- Datum: rear face of the rear bearing's inner ring, on a grinding spindle's shaft; distances run backward.
- The part clamps the inner rings of the front pair and the rear bearing, and their spacer, against the shaft's collar. At a bearing change it must also push the rotor off its taper.
- Shaft: thread M10 x 0.75 from 1.5 to 8 mm.
- Inner ring: 14.1 mm outside, with the bearing's cage beyond it.
- Quill around the bearing: ends at 0.5 mm, 26 mm outside, 22 mm bore.
- Rotor: fitted after this part. Its copper end ring, silver-brazed to the rotor bars, starts at 8 mm, 13 mm bore, 21.8 mm outside. It is seated with an estimated 4.7 kN.
- Speed 22,990 rpm. The assembled rotor is balanced by grinding spots on this part, among others.
- Inside the closed motor; 300 a year.

The same nut has to tighten one way and jack the other, so its size follows from both neighbours. It is turned from 42CrMo4 with its thread chased. The bearing face is then ground square to the thread on a mandrel, because a skewed face would bend the shaft as it tightens.

That face is 13.6 mm across, inside the 14.1 mm inner ring. Behind a 0.5 mm step the body grows to 19 mm, which keeps it off the cage. The larger diameter gives metal for balancing spots and overlaps the end ring's 13 mm bore.

At 7 mm long, the nut stops 1 mm short of the rotor. Backed off by that much, it meets the end ring and pushes the rotor off its taper. The soft copper sets the body's size: between the flats 139 mm² of the nut bears on the ring, and up to 4.7 kN makes 34 MPa there, while copper softened by brazing yields at roughly 50 to 70 MPa. A 15.5 mm body with flats 13 mm across would bear on only 42 mm² and crush the ring's edge at 113 MPa.

Two flats, 17 mm across and 2.5 mm long, sit at the rear end. They begin 4 mm behind the quill's end, so a thin spanner reaches them from the side, even with the rotor in place.

The part in OpenSCAD (millimetres):

```openscad
// Locknut. z runs backward from the step, which is 0.5 mm behind the brief's datum; the bearing face is at z = -0.5.

$fn = 96;

FRONT_BEARING = [10, 19, 5, 2.4];  // 71800 C, a matched pair back to back, which locates the shaft both ways
// bearing nut M10 x 0.75; backed off, it jacks the rotor loose
NUT_D = 19;  // wide enough not to crush the copper end ring
NUT_L = 7;
NUT_FACE = 13.6;
NUT_FACE_L = 0.5;
NUT_FLATS = 17;
NUT_FLATS_L = 2.5;
JOURNAL_D = FRONT_BEARING[0];
eps = 0.01;

module nut() {
    difference() {
        union() {
            cylinder(d = NUT_D, h = NUT_L - NUT_FACE_L);
            translate([0, 0, -NUT_FACE_L])
                cylinder(d = NUT_FACE, h = NUT_FACE_L + eps);
        }

        // wrench flats
        for (side = [-1, 1])
            translate([0, side * (NUT_FLATS + NUT_D) / 2, NUT_L - NUT_FACE_L - NUT_FLATS_L / 2 + eps / 2])
                cube([NUT_D + 2 * eps, NUT_D, NUT_FLATS_L + eps], center = true);

        // bore
        translate([0, 0, -NUT_FACE_L - eps])
            cylinder(d = JOURNAL_D, h = NUT_L + 2 * eps);
    }
}

nut();
```
